This frame steadies the swing servo of a small table arm and carries its electronics plate. Datum: swing axis x = y = 0, y forward, z up from the table.

It drops over a tower, 33 wide with its back at y −60, onto a foot at z 38.5 that is 45 wide. M2 tapping screws go in at y −47, z 48.5, one each side. The tower grips only the servo's tail, near y −31. The head, 24.7 wide, ends at y 10.1 and must be held against 2.9 N m about the axis. The case may reach 70 °C.

Ahead of y −28 stay below z 60, and ahead of y −10 within 24 mm of the axis, since a yoke swings there.

Behind, at x 0, z 49.5, the plate's dovetail key comes in from the left: 14 wide at its neck, 17 at its crest, 3.6 high, 16 long. It must click home, come out by hand and bear 30 N backward. For its catch the tower's back has a pocket 0.6 deep, from x −13.5 to −4.5 and z 43.75 to 55.25. A three-wire lead climbs the left side. We need 1,000 a year.

Head and tail are 40 mm apart, so 2.9 N m puts 2.9 / 0.04 = 72 N on the frame. It closes round the head with walls of about 4 mm at the sides and in front, and widens behind to slip over the tower with 0.1 a side.

I print it upright in PETG, which stands the servo's heat. The layers then run round the servo's head, and the load runs along them. In front the top steps down to z 58.5, below the yoke.

The dovetail slot has 0.15 play and a mouth flared by 1 mm. A tongue, 1.4 thick, is slit free in its floor, with a barb 1 mm high that springs up behind the key. Over the 16.7 mm from the slot's end to the barb its strain is 1.5 × 1.4 × 1 / 16.7² = 0.75%, which PETG takes each time. Its tip then moves 1.3 mm, and with the tower's pocket it has 0.85 + 0.6 = 1.45. The barb's back is sloped, so a firm push frees the plate. Two hooks on the left hold the lead.

The model, in FreeCAD:

```python
"""Base motor holder."""

import math

import FreeCAD as App
import Part
from FreeCAD import Vector

SERVO_HEAD = 10.1
SERVO_W = 24.7
SERVO_R = 2
FIT = 0.1
LEAD_IN = 0.6
M2_CLEAR = 2.3
M2_BORE = 4.3
M2_GRIP = 1.8
THROUGH = 80  # a cut that goes right through
CLIP_W, CLIP_H, CLIP_ROOM, CLIP_MOUTH, CLIP_R = 11.6, 3.7, (5.4, 2.1), 1.5, 1.2
BASE_BACK = -60
FOOT_X, FOOT_TOP = 22.5, 38.5
TOWER_X = 16.5
HOLDER_BACK, HOLDER_BAND_TOP, HOLDER_TOP, HOLDER_STEP_Y, HOLDER_EDGE = -66, 58.5, 69, -31, 1
HOLDER = [(FOOT_X, HOLDER_BACK, 1.5), (FOOT_X, -36), (16.3, 10.5, 2), (12.8, 14, 2)]
HOLDER_SCREW_Y, HOLDER_SCREW_Z = -47, 48.5
HOLDER_CLIP_Y, HOLDER_BEVEL = -25.5, (17.5, -37.5)  # the step is bevelled between this x and this y: the yoke leaves 3.5 there for the lead
DOVETAIL_NECK, DOVETAIL_W, DOVETAIL_H, DOVETAIL_L, DOVETAIL_PLAY = 14, 17, 3.6, 16, 0.15
DOVETAIL_FLARE = (1, 2.5)
CATCH_X, CATCH_W, CATCH_T, CATCH_SLIT = (-12, 9), 10, 1.4, 1.5  # a spring tongue in the dovetail's floor
BARB_H = 1
BARB_BACK = 0.6
BARB_LAND = 0.6
PLATE_Z = 49.5
ARM_CLIP_L = 10


def frame(origin, x, z):
    return App.Placement(origin, App.Rotation(x, z.cross(x), z, "ZXY"))


X, Y, Z = Vector(1, 0, 0), Vector(0, 1, 0), Vector(0, 0, 1)
POCKET_HALF = SERVO_W / 2 + FIT
HOLDER_SIDE = Vector(*HOLDER[2][:2], 0) - Vector(*HOLDER[1][:2], 0)
HOLDER_CLIP = frame(
    Vector(-FOOT_X - HOLDER_SIDE.x * (HOLDER_CLIP_Y - HOLDER[1][1]) / HOLDER_SIDE.y, HOLDER_CLIP_Y, HOLDER_SCREW_Z),
    Z,
    Vector(-HOLDER_SIDE.y, -HOLDER_SIDE.x, 0),
)


def outline(points, axis, level):
    """A closed outline across an axis; a third number rounds that corner.

    Its own axes are (y, z) along "x", (x, z) along "y", (x, y) along "z".
    """
    across, up, along = {"x": (Y, Z, X), "y": (X, Z, Y), "z": (X, Y, Z)}[axis]
    corners = [across * p[0] + up * p[1] + along * level for p in points]
    ends, arcs = [], []
    for i, p in enumerate(points):
        corner = corners[i]
        if len(p) == 2:
            ends.append((corner, corner))
            arcs.append(None)
            continue
        radius = p[2]
        before = (corners[i - 1] - corner).normalize()
        after = (corners[(i + 1) % len(corners)] - corner).normalize()
        half = before.getAngle(after) / 2
        start = corner + before * (radius / math.tan(half))
        end = corner + after * (radius / math.tan(half))
        middle = corner + (before + after).normalize() * (radius / math.sin(half) - radius)
        ends.append((start, end))
        arcs.append(Part.Arc(start, middle, end).toShape())
    edges = []
    for i, arc in enumerate(arcs):
        edges.append(Part.LineSegment(ends[i - 1][1], ends[i][0]).toShape())
        if arc is not None:
            edges.append(arc)
    return Part.Wire(edges)


def both_sides(points):
    """The right half of an outline, and its mirror image."""
    return points + [(-p[0], *p[1:]) for p in reversed(points)]


def both_faces(points):
    """The upper half of an outline, and its mirror image."""
    return points + [(p[0], -p[1], *p[2:]) for p in reversed(points)]


def teardrop(diameter, x, y, z):
    """A circle across the x axis with a tip at the top, so that it prints lying."""
    r = diameter / 2
    c = r / math.sqrt(2)
    left, tip, right = Vector(x, y - c, z + c), Vector(x, y, z + 2 * c), Vector(x, y + c, z + c)
    return Part.Face(Part.Wire([
        Part.LineSegment(left, tip).toShape(),
        Part.LineSegment(tip, right).toShape(),
        Part.Arc(right, Vector(x, y, z - r), left).toShape(),
    ]))


def prism(points, axis, start, end):
    """Extrudes an outline along an axis."""
    way = {"x": X, "y": Y, "z": Z}[axis]
    return Part.Face(outline(points, axis, start)).extrude(way * (end - start))


def block(x, y, z):
    """A box between two values on each axis."""
    return Part.makeBox(x[1] - x[0], y[1] - y[0], z[1] - z[0], Vector(x[0], y[0], z[0]))


def span(size, middle=0):
    return middle - size / 2, middle + size / 2


def cable_clip(length):
    """Two hooks with rounded ends on the face z = 0, under which a lead runs along x."""
    room, high = CLIP_ROOM
    hook = [(CLIP_W / 2, -1), (CLIP_W / 2, CLIP_H - 2), (CLIP_W / 2 - 2, CLIP_H), (CLIP_MOUTH / 2, CLIP_H), (CLIP_MOUTH / 2, high), (room / 2, high), (room / 2, -1)]
    left, right = (prism([(side * u, v) for u, v in hook], "x", *span(length)) for side in (-1, 1))
    ends = prism(both_sides([(length / 2, -1), (length / 2, CLIP_H, CLIP_R)]), "y", *span(CLIP_W))
    return left.fuse(right).common(ends)


def dovetail(play=0.0):
    """Section of the board plate's key: across it, and out of the plate's face."""
    return both_sides([(DOVETAIL_NECK / 2 + play, 0), (DOVETAIL_W / 2 + play, DOVETAIL_H + play)])


room = [(TOWER_X + FIT, BASE_BACK - FIT), (TOWER_X + FIT, HOLDER_STEP_Y), (POCKET_HALF, SERVO_HEAD - SERVO_R), (POCKET_HALF, SERVO_HEAD + FIT, 1)]
(tip, root), floor, heel = CATCH_X, HOLDER_BACK + DOVETAIL_H + DOVETAIL_PLAY, -DOVETAIL_L / 2 - FIT
slit = [(tip - CATCH_SLIT, CATCH_W / 2 + CATCH_SLIT), (root, CATCH_W / 2 + CATCH_SLIT), (root, CATCH_W / 2), (tip, CATCH_W / 2)]

holder = prism(both_sides(HOLDER), "z", FOOT_TOP, HOLDER_TOP)
rims = [e for e in holder.Edges if min(abs(e.CenterOfMass.z - FOOT_TOP), abs(e.CenterOfMass.z - HOLDER_TOP)) < 0.001]
holder = holder.makeChamfer(HOLDER_EDGE / 2, rims)

# low in front, where the yoke swings over it
holder = holder.cut(prism([(HOLDER_STEP_Y, THROUGH), (HOLDER_STEP_Y, HOLDER_BAND_TOP, 3), (THROUGH, HOLDER_BAND_TOP), (THROUGH, THROUGH)], "x", -THROUGH, THROUGH))
band = [e for e in holder.Edges if abs(e.CenterOfMass.z - HOLDER_BAND_TOP) < 0.001 and e.CenterOfMass.y > HOLDER_STEP_Y + 5]
holder = holder.makeChamfer(HOLDER_EDGE, band)
for side in (-1, 1):
    bevel = [(FOOT_X, HOLDER_BEVEL[1]), (FOOT_X, HOLDER_CLIP_Y + 2), (HOLDER_BEVEL[0], HOLDER_CLIP_Y + 2), (HOLDER_BEVEL[0], HOLDER_STEP_Y)]
    holder = holder.cut(prism([(side * x, y) for x, y in bevel], "z", HOLDER_BAND_TOP - HOLDER_EDGE, HOLDER_TOP))
holder = holder.cut(prism(both_sides(room), "z", FOOT_TOP, HOLDER_TOP))
underside = min(holder.Faces, key=lambda f: f.CenterOfMass.z)
opening = min(underside.Wires, key=lambda w: w.BoundBox.DiagonalLength)
holder = holder.makeChamfer(LEAD_IN, opening.Edges)

# the board plate's dovetail, open to the left with a flared mouth
way, mouth = ([(HOLDER_BACK + out, PLATE_Z + across) for across, out in dovetail(DOVETAIL_PLAY + flare)] for flare in (0, DOVETAIL_FLARE[0]))
holder = holder.cut(prism(way, "x", -FOOT_X, DOVETAIL_L / 2))
holder = holder.cut(Part.makeLoft([outline(mouth, "x", -FOOT_X), outline(way, "x", DOVETAIL_FLARE[1] - FOOT_X)], True, True))

# a tongue in its floor, whose barb springs up behind the key; a firm push lets the plate out again
holder = holder.cut(block((tip - CATCH_SLIT, root), (floor + CATCH_T, BASE_BACK), span(CATCH_W + 2 * CATCH_SLIT, PLATE_Z)))
holder = holder.cut(prism([(x, PLATE_Z + z) for x, z in both_faces(slit)], "y", floor, BASE_BACK))
barb = prism([(tip, floor), (heel - BARB_BACK - BARB_LAND, floor - BARB_H), (heel - BARB_BACK, floor - BARB_H), (heel, floor)], "z", *span(CATCH_W, PLATE_Z))
holder = holder.fuse(barb).removeSplitter()

for side in (-1, 1):
    holder = holder.cut(Part.makeCylinder(M2_CLEAR / 2, FOOT_X - TOWER_X, Vector(side * TOWER_X, HOLDER_SCREW_Y, HOLDER_SCREW_Z), X * side))
    bore = teardrop(M2_BORE, side * (TOWER_X + M2_GRIP), HOLDER_SCREW_Y, HOLDER_SCREW_Z)
    holder = holder.cut(bore.extrude(X * (side * (FOOT_X - TOWER_X - M2_GRIP))))
holder = holder.fuse(cable_clip(ARM_CLIP_L).transformed(HOLDER_CLIP.toMatrix())).removeSplitter()

result = holder
Part.show(result)
```
